One corner post under the bowl table of a mixer granulator also has to carry the panel with the machine's air valves. From the centre of its foot, on a rail 200 mm wide, it reaches 870 mm up to the underside of a beam 100 mm wide, and is welded to both; the panel, about 13 kg with its valves, lies against the side that faces along the rail, on four M8 bolts 50 mm apart across and 380 mm apart in height, centred 605 mm up. It takes 8.1 kN of weight (a quarter of 3320 kg) and 1.03 kN sideways in any direction, which is the impeller's peak torque of 3360 N m shared by four posts 0.816 m from their common centre; it stands dry under a hood, and 12 are needed a year.

A square tube resists a push from any side equally, so the post is 100 x 100 x 6 mm S235 tube, sawn to 870 mm and painted. It is as wide as the beam above it.

The weight gives 8100 N / 2160 mm² = 4 N/mm². Even if the post stood free at its head, 1030 N x 870 mm on a section modulus of 62 cm³ would add 14 N/mm², or 20 when the push is diagonal. Yield is 235.

The valve panel's bolts go into M8 blind rivet nuts, because the inside of the tube cannot be reached. Their four 11 mm holes are countersunk so that the panel lies flat, and at 25 mm from the centreline they stay clear of the tube's round corners.

Rail and beam shut both ends; during welding, hot air gets out through the bolt holes and a 6 mm hole at mid-height.

The model, in build123d:

```python
"""Air column."""

from functools import cache
from math import cos, radians, sin, tan
from build123d import *

RIVET_NUT = {5: 7, 6: 9, 8: 11, 10: 13}
RIVET_HEAD = 1.5
Z_SKIRT = 240
RAIL_H = 100
TUBE_T = 6
COLUMN = 100
TABLE_T = 20
BREATHER = 6  # vents each closed tube for welding
Z_BASE = Z_SKIRT + RAIL_H
Z_FLOOR = 1370
FLOOR_T = 10
STAND_T = 30
Z_TABLE = Z_FLOOR - FLOOR_T - STAND_T
Z_BEAM = Z_TABLE - TABLE_T - COLUMN
AIR_PLATE_AT = (-410, 945)
AIR_PLATE_BOLTS = (50, 380)
UP = (Align.CENTER, Align.CENTER, Align.MIN)
DOWN = (Align.CENTER, Align.CENTER, Align.MAX)


def on(point, normal, across=None):
    """A place whose z is the normal."""
    return Plane(origin=point, x_dir=across, z_dir=normal).location


def polar(r, angle):
    return r * cos(radians(angle)), r * sin(radians(angle))


def radial(r, angle, z):
    """A place on a round wall: z outward, y up."""
    return on((*polar(r, angle), z), (*polar(1, angle), 0), (*polar(1, angle + 90), 0))


FLIP = Rot(180, 0, 0)


def corners(w, h, z=0):
    return [Pos(x * w / 2, y * h / 2, z) for x in (-1, 1) for y in (-1, 1)]


def rounded(w, h, r, at=Pos(), wall=0):
    """A rectangle with round corners; with a wall, a hollow section."""
    with BuildSketch(Plane(at)) as sketch:
        RectangleRounded(w, h, r)
        if wall:
            RectangleRounded(w - 2 * wall, h - 2 * wall, r - wall, mode=Mode.SUBTRACT)
    return sketch.sketch


def drill(places, d, depth):
    """Holes that run into the piece against each place's z."""
    with Locations(*places):
        Cylinder(d / 2, depth, align=DOWN, mode=Mode.SUBTRACT)


def sink(places, d, angle):
    """Cones of that mouth and point angle, against each place's z: countersinks."""
    with Locations(*[place * FLIP for place in places]):
        Cone(d / 2, 0, d / 2 / tan(radians(angle / 2)), align=UP, mode=Mode.SUBTRACT)


def rivet_nut_holes(places, d, wall):
    drill(places, RIVET_NUT[d], wall)
    sink(places, RIVET_NUT[d] + 2 * RIVET_HEAD, 90)


def hollow_section(w, h, t, length, breather=True):
    with BuildPart() as tube:
        extrude(rounded(w, h, 2 * t, wall=t), length)
        if breather:
            drill([radial(h / 2, -90, length / 2)], BREATHER, t)
    return tube.part


@cache
def make_column():
    return hollow_section(COLUMN, COLUMN, TUBE_T, Z_BEAM - Z_BASE)


with BuildPart() as column:
    add(make_column())
    rivet_nut_holes([radial(COLUMN / 2, 0, AIR_PLATE_AT[1] - Z_BASE) * hole for hole in corners(*AIR_PLATE_BOLTS)], 8, TUBE_T)

result = column.part
```
